In a belt reduction, an M6 bolt clamps the middle pulley's axle to an aluminium plate, and the axle must first be drawn sideways by up to 3 mm against a belt pull of about 850 N. This nut does both jobs from the plate's back, in a pocket 8 mm deep, 13 wide and 28 long with corners of 3.5 mm radius, which reaches from 19 mm on the pulling side of the bolt's middle position to 9 mm on the other. The M6 bolt ends 0.5 mm inside the plate's back, and an M4 pull screw comes along the pocket, 4 mm from its floor; 400 are needed a year.

The nut needs two threads at right angles in a small space, one of them under a steady pull, so I mill it from C45 flat bar and tap both in a jig.

It is 12 mm wide in the 13 mm pocket, so it slides but cannot turn with the bolt. Its length of 24 mm leaves the 3 mm of travel plus 0.5 mm at either end, and its corners have the pocket's own radius. At 7.5 mm thick it stays 0.5 mm below the plate's back when the bolt draws it against the floor.

The M6 thread goes right through. The body reaches 17 mm from it toward the pull screw, which gives the M4 thread 10 mm before it nears the bolt. The belt's 850 N on the M4's 8.8 mm² is 97 MPa.

The part in CadQuery (millimetres):

```python
"""Tension nut, its M6 thread on the z axis and its pull screw coming from -x.

z = 0 is the face toward the plate's back, 0.5 mm inside it; the top face lies on the pocket's floor. PULL_SCREW_Z is measured from the plate's back.
"""

import cadquery as cq

PITCH = {3: 0.5, 4: 0.7, 5: 0.8, 6: 1, 8: 1.25}
CORE = {3: 2.5, 4: 3.3, 5: 4.2, 6: 5, 8: 6.8}
POINT = 0.3  # height of a drill's point, by its diameter
TENSION_NUT = (-17, 7, -6, 6)
TENSION_NUT_T = 7.5
POCKET_DEPTH = 8
POCKET_R = 3.5
PULL_SCREW_Z = 4


def tapped(size, depth):
    """A blind tapped hole's tool, from the origin along x."""
    core = CORE[size]
    drilled = depth + 2 * PITCH[size]  # depth of the drill's full diameter
    return (
        cq.Workplane("XZ")
        .polyline([
            (0, 0),
            (0, size / 2),
            (depth, size / 2),
            (depth, core / 2),
            (drilled, core / 2),
            (drilled + POINT * core, 0),
        ])
        .close()
        .revolve(360, (0, 0), (1, 0))
    )


TENSION_NUT_Z = POCKET_DEPTH - TENSION_NUT_T

x0, x1, y0, y1 = TENSION_NUT

flat = (
    cq.Workplane("XY")
    .center((x0 + x1) / 2, (y0 + y1) / 2)
    .rect(x1 - x0, y1 - y0)
    .extrude(TENSION_NUT_T)
    .edges("|Z")
    .fillet(POCKET_R)
)

# axle bolt
flat = flat.faces(">Z").workplane(origin=(0, 0, 0)).hole(6)

# pull screw
flat = flat.cut(tapped(4, 10).translate((x0, 0, PULL_SCREW_Z - TENSION_NUT_Z)))

result = flat
```
